A motorcycle's brake pedal drives its cylinder through this post, which swivels in the pedal as the pedal turns. Datum is the inboard face of the pedal's two bushes. They have a 10 mm bore with a 1 mm radius at each mouth, and measure 28 mm over their outer faces. The M8 pushrod screws in square to the post's axis, 18 mm inboard of the datum, and pushes back with 1,550 N in a hard stop. At the outboard end a wide washer, 1.6 mm thick with a 6.4 mm hole, and an M6 lock nut up to 7 mm high keep the post in, and tightening them must not bind it. The inboard end may reach 32 mm from the datum. It is exposed to road salt, and 600 a year are wanted.

The overhang decides the material. At the datum the 9.94 mm journal carries 1,550 N × 18 mm = 28 N·m, or 289 MPa, more than 6061-T6 aluminium's yield of 276 MPa. Hardened and tempered 42CrMo4 has ample reserve, and zinc plating protects it from salt.

The journal is 28.2 mm long, 0.2 mm more than the bushes, so the washer tightens on its end and the post still turns. Its root radius is 0.8 mm, which fits inside the bush's 1 mm mouth. The M6 end is 11 mm long, enough for washer and nut.

Starting from 14 mm hexagon bar gives the cross hole a flat to start on and 14 mm of M8 thread. Between hexagon and shoulder the post is turned to a 10 mm neck with 2 mm root radii. Where the radius next to the shoulder begins, 13 mm from the load, the stress is 205 MPa.

The model, in OpenSCAD:

```openscad
// Pushrod post.

$fn = 96;

POST_BOSS_L = 26;
POST_BUSH_BORE = 10;
POST_BUSH_D = 12;
POST_BUSH_WALL = (POST_BUSH_D - POST_BUSH_BORE) / 2;
END_FLOAT = 0.2;
POST_AF = 14;
POST_HEX_L = 17;
POST_L = 28;
POST_CROSS = 10;  // the M8 pushrod's hole is POST_CROSS from the inboard end
POST_NECK_D = 10;
POST_NECK_R = 2;
POST_COLLAR_D = 13.5;
POST_COLLAR_L = 3;
POST_JOURNAL_D = 9.94;
POST_ROOT_R = 0.8;
POST_LEAD_IN = 0.5;
POST_THREAD_L = 11;
POST_JOURNAL_L = POST_BOSS_L + 2 * POST_BUSH_WALL + END_FLOAT;

eps = 0.01;

// Points of an arc from angle a to angle b
function arc(centre, r, a, b, steps = 24) =
    [for (i = [0:steps]) let (t = a + (b - a) * i / steps) centre + r * [cos(t), sin(t)]];

// Hexagon bar with flats facing Y, its corners turned off at 30 degrees.
module hexagon(af, length, z = 0) {
    corner = af * 0.1 * tan(30);
    translate([0, 0, z])
        intersection() {
            translate([0, 0, -eps])
                cylinder(d = af / cos(30), h = length + 2 * eps, $fn = 6);
            rotate_extrude()
                polygon([
                    [0, 0],
                    [af * 0.49, 0],
                    [af * 0.59, corner],
                    [af * 0.59, length - corner],
                    [af * 0.49, length],
                    [0, length]
                ]);
        }
}

journal = POST_JOURNAL_D / 2;
neck_l = POST_L - POST_HEX_L - POST_COLLAR_L;
tip = POST_JOURNAL_L + POST_THREAD_L;
neck = POST_NECK_D / 2;
neck_z = POST_HEX_L - POST_L;
arc_x = neck + POST_NECK_R;

// The upper neck radius runs out on the slight taper between hexagon and collar
lean = atan((POST_AF - POST_COLLAR_D) / 2 / neck_l);
runout = lean + asin((neck_l - POST_NECK_R) * sin(lean) / POST_NECK_R);

module turned() {
    rotate_extrude()
        polygon(concat(
            // the core reaches into the hexagon by eps
            [[0, neck_z - eps], [neck, neck_z - eps], [neck, neck_z]],
            arc([arc_x, neck_z + POST_NECK_R], POST_NECK_R, 270, 180),
            arc([arc_x, -POST_COLLAR_L - POST_NECK_R], POST_NECK_R, 180, 90 + runout),
            [[POST_COLLAR_D / 2, -POST_COLLAR_L], [POST_COLLAR_D / 2, 0]],
            arc([journal + POST_ROOT_R, POST_ROOT_R], POST_ROOT_R, 270, 180),
            [
                [journal, POST_JOURNAL_L - POST_LEAD_IN],
                [journal - POST_LEAD_IN, POST_JOURNAL_L],
                [3, POST_JOURNAL_L],
                [3, tip - 0.7],
                [2.3, tip],
                [0, tip]
            ]
        ));
}

module cross_hole() {
    translate([0, 0, POST_CROSS - POST_L])
        rotate([90, 0, 0])
            cylinder(d = 8, h = 2 * POST_AF, center = true);
}

difference() {
    union() {
        hexagon(POST_AF, POST_HEX_L, -POST_L);
        turned();
    }
    cross_hole();
}
```
